Each of our pulse generators shows through a window in a console's lid, and needs a front behind that window. Datum: the window's middle, x right, y up the panel.

The window is 75 x 36. Four M3 screws come down through the lid at (±31.75, ±24), through your part, and into posts 10 mm high on the circuit board below. The board carries a display, 30 x 14, centred at (-1, 5), with its top 10 mm above the board. It also carries a potentiometer at (27, 6.5), whose M7 bush rises 5 mm from that same level and takes a 0.4 mm washer and a 1.6 mm nut. Students turn its knob all day and read the red digits in classroom light.

The next generator sits 67 mm away in y. Three per console, so 300 a year.

A flat plate clamped between lid and posts does the job and also steadies the potentiometer, so that knob forces don't go into its solder joints alone. It is 5052 aluminium, 1.21 mm, laser-cut and anodised black, a dark ground for red digits.

At 80 x 58 mm it overlaps the window by 2.5 mm at the ends and 11 mm along the sides, so no gap shows. The long sides need that much because the screws lie outside the window; 3.3 mm of metal remains beyond their 3.4 mm holes. The neighbouring face is still 9 mm away.

The display's opening has 0.3 mm of play all round. The bush gets a 7.3 mm hole. Plate, washer and nut take 3.2 mm of its 5 mm, so the nut is fully on its thread. Between opening and bush hole 9 mm of plate is left, enough for the washer to lie flat.

The part in build123d (millimetres):

```python
"""Generator face."""

from types import SimpleNamespace
from build123d import *

SHEET = 1.21
CLEAR = {2: 2.6, 3: 3.4, 5: 5.5}  # clearance holes
GEN_HOLES = (63.5, 48)
FACE_SIZE, FACE_R = (80, 58), 3  # under the lid
DISPLAY_XY, DISPLAY_SIZE, DISPLAY_PLAY = (-1, 5), (30, 14), 0.3
KNOB_XY = (27, 6.5)
POT_HOLE = 7.3
GENERATOR = SimpleNamespace(size=(76, 58), t=1.6, r=3, hole=3.2, holes=[(sx * GEN_HOLES[0] / 2, sy * GEN_HOLES[1] / 2) for sx in (-1, 1) for sy in (-1, 1)],
                            sockets={"out": (3, -31.5, 0, -90)})


def face_outline():
    with BuildSketch() as face:
        RectangleRounded(*FACE_SIZE, FACE_R)
        with Locations(*GENERATOR.holes):
            Circle(CLEAR[3] / 2, mode=Mode.SUBTRACT)
        with Locations(DISPLAY_XY):
            Rectangle(*(side + 2 * DISPLAY_PLAY for side in DISPLAY_SIZE), mode=Mode.SUBTRACT)
        with Locations(KNOB_XY):
            Circle(POT_HOLE / 2, mode=Mode.SUBTRACT)
    return face.sketch


outline = face_outline()
thick = SHEET

with BuildPart() as part:
    extrude(outline, amount=thick)

result = part.part
```
